A small robot's right drive wheel must follow the floor. Design the arm that carries its gearmotor. Datum: wheel axis at the gearhead's mounting face; x inboard, y rearward, z up.

- Gearhead, inboard: 80 mm square, 34 mm boss, four M5 on a 94 mm circle centred 13 mm above the shaft. It sits level when the wheel is fully down.
- Pivot along x at y = -97, z = -23, in a fork 87.8 mm wide inside, centred on x = 38. Two bushes need 12 mm seats; their flanges are 1.5 mm thick.
- Swing: 6.5° down, 6.1° up. The lower stop is a rubber buffer at (-2, 85), top at z = -37. The upper one, also rubber, meets the head of the spring's peg.
- Spring of 32 N at (14, 60), seated at z = 8 on an M6 peg.
- A cross tie's front face at y = -114, with M5 at x = 22, z = 17 and 33.
- Tyre load up to 210 N, 32 mm outboard; 7.6 N m peak.
- 200 a year, indoors.

The tyre runs 70 mm outboard of the pivot's middle, so the arm needs two bearings well apart. With the bush seats 80 mm apart, 210 N x 70 / 80 makes a couple of 184 N on them.

One 4 mm sheet of S235 gives both walls. The web carries the gearhead, folds across the front and folds back as the second wall. The outer faces are 84 mm apart, which leaves 0.8 mm of play in the fork after both flanges. The seats are reamed in line after folding, so the folds' errors don't reach the pin. The arm is then zinc-plated.

The gearhead's holes are turned 6.5° about the shaft, so that it lies level at full droop. The web's lower edge slopes by the same angle and lands flat on the buffer. A shelf folded inward from the web seats the spring, and a lug on the front wall takes the tie's two screws. The shelf also takes the upper stop: 210 N on the tyre puts 210 x 97 / 157 = 130 N on the peg. At 14 mm from the web that bends the shelf, 24 mm wide and 4 mm thick, to 28 MPa, far below the steel's 235.

The part in build123d (millimetres):

```python
"""Right swing arm."""

import functools
import math
from build123d import *

SHEET = 3
THICK = 4
PLATE_Z = 32
FLOOR = PLATE_Z + SHEET
WHEEL_D = 150
WEB_X = 158
GEAR_SIDE = 80
GEAR_RISE = 13
GEAR_PCD = 94
GEAR_BOSS = (34, 7)
PIVOT_Y = -97
PIVOT_Z = -23
PIVOT_SPAN = 80
BUSH_D = 12
PIVOT_EYE = 11
PIVOT_NOSE = 13
DROOP = 6.5
TIE_X, TIE_Z, TIE_H, TIE_PITCH = 136, 25, 32, 16  # its screws from the middle, and its middle above the wheels' axis
HEEL_Y, BUFFER = 85, (10, 3)  # both stops are rubber
SPRING_X = -14
SPRING_Y = 60
SPRING_Z = 8
CLEAR = {3: 3.4, 4: 4.5, 5: 5.5, 6: 6.6}
SIDES = (1, -1)


def tan(degrees):
    return math.tan(math.radians(degrees))


def circle(d, count, start=0):
    return [(d / 2 * math.cos(a), d / 2 * math.sin(a)) for k in range(count) for a in [math.radians(start + 360 * k / count)]]


GEAR_SCREWS = [(x, y + GEAR_RISE) for x, y in circle(GEAR_PCD, 4, 45)]


def bores(places, d, depth=12):
    """Round cutters that reach depth to each side of their places."""
    return [place * Solid.make_cylinder(d / 2, 2 * depth, Plane((0, 0, -depth))) for place in places]


def fold(edge, onward, inside, width, t, leg, angle=90):
    """A bend of radius t and its straight leg. edge: the middle of the sheet's edge on the face inside the bend."""
    with BuildPart() as bend:
        with BuildSketch(Plane(edge, x_dir=onward, z_dir=Vector(onward).cross(Vector(inside)))):
            with BuildLine():
                middle = JernArc((0, -t / 2), (1, 0), 1.5 * t, angle)
                PolarLine(middle @ 1, leg, angle)
            trace(line_width=t)
        extrude(amount=width / 2, both=True)
    return bend.part


@functools.cache
def make_left_swing_arm():
    """The origin is where the wheel's axis meets the gearhead's face."""
    t, low, high, nose, half = THICK, PIVOT_Z - PIVOT_EYE, PIVOT_Z + 22, PIVOT_Y - PIVOT_NOSE, GEAR_SIDE / 2 + 4
    seat, front, back, toe = SPRING_Z - 2 * t, SPRING_Y - 12, SPRING_Y + 12, HEEL_Y + 8
    sole = lambda y: PIVOT_Z + (FLOOR + BUFFER[1] - WHEEL_D / 2 - PIVOT_Z) / math.cos(math.radians(DROOP)) + (y - PIVOT_Y) * tan(DROOP)  # lies on its buffer at full droop
    tilted = lambda y, z: tuple(Vector(y, z).rotate(Axis.Z, DROOP))[:2]
    with BuildPart() as arm:
        with BuildSketch(Plane.YZ) as web:
            Polygon((nose, low), (-half, sole(-half) - 3), (half, sole(half) - 3), (back, sole(back)), (toe, sole(toe)), (toe, seat - 3), (back, seat - 3), (back, seat), (front, seat), (front, seat - 3), (half, seat - 3),
                    tilted(half, GEAR_RISE + half), tilted(-half, GEAR_RISE + half), (PIVOT_Y, high), (nose, high), align=None)
            fillet(web.vertices().sort_by(Axis.Y)[-2:], 6)
        extrude(amount=t)
        middle = (low + high) / 2
        add(fold((0, nose, middle), (0, -1, 0), (-1, 0, 0), high - low, t, PIVOT_SPAN - 3 * t))
        add(fold((2 * t - PIVOT_SPAN, nose - t, middle), (-1, 0, 0), (0, 1, 0), high - low, t, PIVOT_Y - nose + 14))
        add(fold((0, SPRING_Y, seat), (0, 0, 1), (-1, 0, 0), back - front, t, 22))
        with BuildSketch(Plane.XZ.offset(t - nose)) as lug:  # for the tie
            with Locations((TIE_X - WEB_X - 4, high)):
                Rectangle(TIE_H + 4, TIE_Z + TIE_H / 2 - high, align=(Align.CENTER, Align.MIN))
            fillet(lug.vertices().group_by(Axis.Y)[-1], 4)
            with Locations([(TIE_X - WEB_X, TIE_Z + s * TIE_PITCH / 2) for s in SIDES]):
                Circle(CLEAR[5] / 2, mode=Mode.SUBTRACT)
        extrude(amount=t)
        for places, d in (([(0, 0)], GEAR_BOSS[0] + 0.2), ([tilted(*at) for at in GEAR_SCREWS], CLEAR[5])):
            add(bores([Plane.YZ.location * Pos(at) for at in places], d), mode=Mode.SUBTRACT)
        add(bores([Plane.YZ.location * Pos(PIVOT_Y, PIVOT_Z)], BUSH_D, 100) + bores([Pos(SPRING_X, SPRING_Y, SPRING_Z)], CLEAR[6]), mode=Mode.SUBTRACT)
    return arm.part


with BuildPart() as arm:
    add(mirror(make_left_swing_arm(), about=Plane.YZ, mode=Mode.PRIVATE))

result = arm.part
```
